This part joins four tool-gripping jaws to a spindle's drawbar; 2,000 are needed a year. Measured ahead of the drawbar's end face, which has an M12 x 1.75 thread 27 mm deep, the closed jaws' heels start at 6.5 mm and their hooks pull on this part at 13.7, with a bore of 12.2 mm at the heel narrowing to 10.6; beyond, the jaws leave room 16.05 across up to 23.5 and 12.4 at 27.5. They rock on this part, 8 degrees outward. Four 1.5 x 6 spring pins stand radially between them at 18.4, tops 9.5 from the axis. It carries 4 kN, 8 in proof, and passes 6 bar air through at least 3.5 mm. On release it advances 5 mm, pushing the heels, and must move a stud whose end stood at 31.7 by at least 0.5. A hand tool reaches it through 14 mm between the open jaws, and it must pass a 22.5 mm bore.

Nearly everything here lies round one axis, so I turn it from quenched and tempered 42CrMo4 bar. The hooks pull on the flat back of a head whose rounded rim, 16 mm across, is the jaws' fulcrum; that head is induction hardened and ground, while the thread stays tough. Behind it a 10 mm neck stops the heels at 8 degrees. A boss 2 mm high on the flange stands 0.5 mm behind the closed heels and pushes them on release.

The nose ends 27.5 mm ahead of the seat, so the stud moves 31.7 - 5 to 27.5: 0.8 mm. A broached socket in it takes a 5 mm key.

The 21 mm flange passes the bore and seats on the drawbar. With a 4 mm air passage, the 9.4 mm thread relief keeps 57 mm², or 140 MPa at proof. The pin holes are 3.9 mm deep, so a 6 mm pin bottoms with its top at 9.5.

The model, in CadQuery:

```python
"""Holder. The origin is at the front of the flange, 4 mm ahead of the drawbar's end face; z runs toward the tool."""

from math import ceil, cos, radians, tan
import cadquery as cq

JAWS = 4
ROOT_R = 0.5  # loaded inside corners
LEAD_IN = 0.3
CARBIDE_POINT, HSS_POINT = 140, 118  # floors of drilled holes
STUD_HEAD_L = 5
STROKE, KNOCK_OUT = 5, 0.8  # of the drawbar; its last part pushes the tool out of the taper
JAW_Z = 2.5
GRIP_Z = 30.2
HOOK_L = 7.2
THREAD_D, THREAD_PITCH, THREAD_ANGLE = 12, 1.75, 60  # ISO 965 M12 6g, right hand, into the drawbar with thread locker
CREST_D, CORE_D, CORE_FLAT = 11.85, 9.8, 0.3
STEM_L, STEM_CHAMFER = 24, 1.1
RELIEF_D, RELIEF_L = 9.4, 3.5  # thread undercut
FLANGE_D, FLANGE_T, FLANGE_ROUND = 21, 4, 0.7
BOSS_D, BOSS_H = 15, 2  # pushes the jaws on the release stroke
NECK_D = 10  # the heels rest on it when the jaws are open
HEAD_Z = JAW_Z + HOOK_L  # flat back of the head, where the hooks pull
RIM_D, RIM_ROUND, RIM_SLOPE = 16, 0.6, 15  # the jaws' fulcrum
HEAD_D, HEAD_END_Z = 14.8, 18.5
NOSE_D, NOSE_CHAMFER = 12.15, 0.5  # stops a jaw that overruns
NOSE_Z = JAW_Z + GRIP_Z - STUD_HEAD_L - (STROKE - KNOCK_OUT)  # strikes the stud near the end of the stroke
AIR_D = 4  # passage for the air blast that cleans the taper
SOCKET_AF, SOCKET_DEPTH = 5.1, 6.5  # for a 5 mm key ISO 2936; it leaves a face for the stud's chamfered end
SOCKET_PILOT_D, SOCKET_PILOT_DEPTH, SOCKET_MOUTH_D = 5.2, 7, 6
PIN_D = 1.5
PIN_Z, PIN_TOP = 14.4, 9.5
PIN_L = 6  # pressed to the floor of its hole
PIN_DEPTH = HEAD_D / 2 - PIN_TOP + PIN_L


def slope(angle):
    return tan(radians(angle))


def half_section(corners):
    """A closed outline through named corners (radius, z); a third number rounds that corner."""
    points = [corner[:2] for corner in corners.values()]
    section = cq.Sketch().polygon(points + points[:1])
    for r, z, size in (corner for corner in corners.values() if len(corner) == 3):
        section = section.reset().vertices(cq.selectors.NearestToPointSelector((r, z, 0))).fillet(size)
    return section.reset()


def holder_corners():
    """Outside from the stem to the nose, and back through the passage."""
    end, stem, relief = -FLANGE_T - STEM_L, CREST_D / 2, RELIEF_D / 2
    neck, head, nose = NECK_D / 2, HEAD_D / 2, NOSE_D / 2
    pilot, air, floor = SOCKET_PILOT_D / 2, AIR_D / 2, NOSE_Z - SOCKET_PILOT_DEPTH
    rim = RIM_D / 2 + RIM_ROUND * (slope(45 + RIM_SLOPE / 2) - 1)  # before it is rounded
    return {
        "stem end": (stem - STEM_CHAMFER, end),
        "thread start": (stem, end + STEM_CHAMFER),
        "thread end": (stem, -FLANGE_T - RELIEF_L),
        "relief": (relief, -FLANGE_T - RELIEF_L + stem - relief),
        "seat root": (relief, -FLANGE_T, ROOT_R),
        "flange back": (FLANGE_D / 2, -FLANGE_T, FLANGE_ROUND),
        "flange front": (FLANGE_D / 2, 0, FLANGE_ROUND),
        "boss root": (BOSS_D / 2, 0, ROOT_R),
        "boss": (BOSS_D / 2, BOSS_H, LEAD_IN),
        "neck root": (neck, BOSS_H, ROOT_R),
        "head root": (neck, HEAD_Z, ROOT_R),
        "rim": (rim, HEAD_Z, RIM_ROUND),
        "rim foot": (head, HEAD_Z + (rim - head) / slope(RIM_SLOPE)),
        "head end": (head, HEAD_END_Z),
        "nose root": (nose, HEAD_END_Z + head - nose, ROOT_R),
        "nose": (nose, NOSE_Z - NOSE_CHAMFER),
        "nose face": (nose - NOSE_CHAMFER, NOSE_Z),
        "socket mouth": (SOCKET_MOUTH_D / 2, NOSE_Z),
        "socket": (pilot, NOSE_Z - SOCKET_MOUTH_D / 2 + pilot),
        "socket floor": (pilot, floor),
        "passage": (air, floor - (pilot - air) / slope(CARBIDE_POINT / 2)),
        "passage end": (air, end + LEAD_IN),
        "passage mouth": (air + LEAD_IN, end),
    }


def thread_turn():
    """One turn of the stem's coarse groove, from z = 0."""
    core, over = CORE_D / 2, THREAD_D / 2
    half = CORE_FLAT / 2 + (over - core) * slope(THREAD_ANGLE / 2)
    helix = cq.Wire.makeHelix(THREAD_PITCH, THREAD_PITCH, core)
    return (
        cq.Workplane("XZ")
        .polyline([(core, -CORE_FLAT / 2), (over, -half), (over, half), (core, CORE_FLAT / 2)])
        .close()
        .sweep(helix, isFrenet=True)
    )


def pin_hole():
    """Countersunk hole with a drilled floor, in the gap on +x."""
    radius, mouth = PIN_D / 2, HEAD_D / 2
    floor = mouth - PIN_DEPTH
    return (
        cq.Workplane("XZ", origin=(0, 0, PIN_Z))
        .polyline([
            (floor - radius / slope(HSS_POINT / 2), 0),
            (floor, radius),
            (mouth - LEAD_IN, radius),
            (mouth + LEAD_IN, radius + 2 * LEAD_IN),  # the countersink runs on outside the head
            (mouth + LEAD_IN, 0),
        ])
        .close()
        .revolve(360, (0, 0, 0), (1, 0, 0))
    )


turn = thread_turn()
holder = cq.Workplane("XZ").placeSketch(half_section(holder_corners())).revolve(360, (0, 0, 0), (0, 1, 0))
for k in range(-1, ceil((STEM_L - RELIEF_L / 2) / THREAD_PITCH)):
    holder = holder.cut(turn.translate((0, 0, -FLANGE_T - STEM_L + k * THREAD_PITCH)))

socket = (
    cq.Workplane("XY")
    .workplane(offset=NOSE_Z)
    .polygon(6, SOCKET_AF / cos(radians(30)))
    .extrude(-SOCKET_DEPTH)
)
holder = holder.cut(socket)

hole = pin_hole()
for k in range(JAWS):
    holder = holder.cut(hole.rotate((0, 0, 0), (0, 0, 1), k * 360 / JAWS))

result = holder
```
